- Magnetic body of the rotor in a four-pole, 50 Hz induction motor of 0.25 kW.
- Stator: 67 mm bore, 60 mm long, 24 slots. The air gap is to be 0.3 mm.
- Shaft: a ground seat 20.045 mm across and 60 mm long, with a collar at one end. The core passes 1.74 Nm to it.
- Cage: molten aluminium is cast through the core under pressure, before the shaft goes in. It must not leak out to the air gap.
- Speed: 1,375 rpm loaded, both ways; it should start without sticking at any position.
- Volume: 10,000 a year.

A changing field would drive eddy currents through solid steel, so the core is a stack of 120 sheets of M400-50A, each 0.5 mm thick. They are stamped and interlocked, which pays at 10,000 a year.

The outside is 67 - 2 x 0.3 = 66.4 mm, ground before the cage is cast. The 20 mm bore gives 0.045 mm of press on the shaft.

There are 18 slots, closed towards the air gap by a bridge of 0.8 mm. The bridge holds the molten aluminium in, and at 1.6 times the sheet's thickness it can still be stamped. The slots are pear-shaped: 2.3 mm wide at the foot and 5.6 mm near the rim. This leaves teeth of about 4.7 mm at both places, so the flux meets no narrow neck.

Over its length the stack is skewed by 15 degrees, one slot of the stator. Each bar then spans a whole slot pitch, and the rotor has no position in which it likes to stick.

CAD program (CadQuery, mm):

```python
"""Rotor core. Its outside is ground before the cage is cast in, not afterwards on the shaft's journals"""

import cadquery as cq

STATOR_BORE = 67
AIR_GAP = 0.3
CORE_LONG = 60
BARS = 18
BAR = (20, 1.15, 29.6, 2.8)
SKEW = 15
ROTOR_SEAT = 20


def ring(inner, outer, z, long):
    return cq.Workplane("XY", origin=(0, 0, z)).circle(outer / 2).circle(inner / 2).extrude(long)


def slot(size):
    """Pear-shaped slot, which leaves teeth of even width."""
    near, small, far, large = size
    run, rise = far - near, large - small
    # the flank enters the large circle a little before its widest point
    k = 2 * large * rise / (run**2 + rise**2)
    x, y = far - k * run, large - k * rise
    return (
        cq.Workplane("XY")
        .moveTo(near, small)
        .lineTo(x, y)
        .threePointArc((far + large, 0), (x, -y))
        .lineTo(near, -small)
        .threePointArc((near - small, 0), (near, small))
        .close()
    )


def bars():
    """The skewed bars of the cage."""
    bar = slot(BAR).twistExtrude(CORE_LONG, SKEW).val()
    return cq.Workplane("XY").polarArray(0, 0, 360, BARS).eachpoint(lambda loc: bar.moved(loc))


core = ring(ROTOR_SEAT, STATOR_BORE - 2 * AIR_GAP, 0, CORE_LONG).cut(bars())

result = core
```
